- Closes the top of a small exhaust valve and forms its exhaust seat. Heights are measured from the block's top face.
- The brass block, 12 mm wide, is tapped M8 x 0.75 to −5.4 mm. Its first 1.3 mm is opened to 8.5 mm for a 6.5 x 1 mm O-ring.
- Below lies a room of 7.3 mm bore with its floor at −12.7 mm. A rubber disc, 2 mm thick and 5 mm across its top, rests there. It must lift 0.9 mm and then seal on this part.
- Air also crosses the room to a 6 mm side port centred at −7 mm, and must not be blocked.
- On top: a silencer with an M5 stud, 3.2 mm long. The passage to it should be 2.5 mm.
- 0.7 MPa, 5 to 60 °C.
- It is tightened with a spanner; 2,000 are needed each year.

The disc's top must stop at −12.7 + 2 + 0.9 = −9.8 mm, so the seat has to reach far down past the side port. A slim nose on a screwed cap does that, and the whole piece can be turned from hexagon brass and nickel plated.

- The nose is 4.2 mm across and leaves 1.55 mm all round in the 7.3 mm room for air to the side port.
- Its end is chamfered to a ring from 2.5 to 3.2 mm. The narrow ring presses harder into the rubber than the full face would, and lies well inside the disc's top.
- The M8 thread stops at −4.2 mm, short of the end of the tapping, so the hexagon seats first.
- The thread's relief, 6.9 mm across, doubles as the O-ring's groove: 0.8 mm for a 1 mm cord, or 20% squeeze.
- The M5 port is tapped 4.6 mm deep, more than the silencer's stud.
- The hexagon, 9.525 mm across flats, stays within the block's width.

The part in build123d (millimetres):

```python
"""Seat cap."""

from math import cos, radians, tan
from build123d import *

EDGE = 0.5  # usual chamfer
HEX_BEVEL = 0.045  # of the width across flats: how far the corners of a hexagon are turned back
M5 = 5
M5_CORE = 4.2
M5_TAPPED = 4.6
M5_DRILLED = 5.9
ORIFICE = 2.5
BLOCK_TOP = 7
ROOM_Z = -5.7
CAP_AF, CAP_H = 9.525, 3
CAP_THREAD = 8
CAP_THREAD_L = 4.2
CAP_RELIEF_D = 6.9
RELIEF_W = 1.3
DISC_T = 2
DISC_LIFT = 0.9
NOSE_D, NOSE_L = 4.2, BLOCK_TOP - ROOM_Z - DISC_T - DISC_LIFT  # the exhaust seat


def half_section(*corners):
    """What a turned piece is revolved from: corners are (diameter, z)."""
    with BuildSketch(Plane.XZ) as section:
        with BuildLine():
            Polyline([(d / 2, z) for d, z in corners], close=True)
        make_face()
    return section.sketch


def rims(builder, *places):
    """The circular edges at (diameter, z)."""
    return [e for e in builder.edges().filter_by(GeomType.CIRCLE)
            if any(abs(2 * e.radius - d) + (e.arc_center - Vector(0, 0, z)).length < 1e-3 for d, z in places)]


def hexagon(across_flats, height):
    """A hexagon from z = 0 with its corners turned off at both ends."""
    corners, drop = across_flats / cos(radians(30)), HEX_BEVEL * across_flats
    with BuildPart() as prism:
        with BuildSketch():
            RegularPolygon(across_flats / 2, 6, major_radius=False)
        extrude(amount=height)
        revolve(half_section((0, 0), (across_flats - 0.2, 0), (corners + 0.2, drop), (corners + 0.2, height - drop), (across_flats - 0.2, height), (0, height)),
                Axis.Z, mode=Mode.INTERSECT)
    return prism.part


def m5_port():
    """An M5 port from z = 0 down, whose drill point runs into an orifice."""
    point = M5_DRILLED + (M5_CORE / 2) / tan(radians(59))
    return half_section((0, 0), (M5, 0), (M5, -M5_TAPPED), (M5_CORE, -M5_TAPPED), (M5_CORE, -M5_DRILLED), (0, -point))


with BuildPart() as cap:
    add(hexagon(CAP_AF, CAP_H))
    revolve(half_section((0, 0), (CAP_RELIEF_D, 0), (CAP_RELIEF_D, -RELIEF_W), (CAP_THREAD, -RELIEF_W), (CAP_THREAD, -CAP_THREAD_L),
                         (NOSE_D + 2, -CAP_THREAD_L), (NOSE_D, -CAP_THREAD_L - 1), (NOSE_D, -NOSE_L), (0, -NOSE_L)), Axis.Z)
    chamfer(rims(cap, (CAP_THREAD, -CAP_THREAD_L), (NOSE_D, -NOSE_L)), EDGE)
    revolve(Pos(Z=CAP_H) * m5_port(), Axis.Z, mode=Mode.SUBTRACT)
    Hole(ORIFICE / 2)

result = cap.part
```
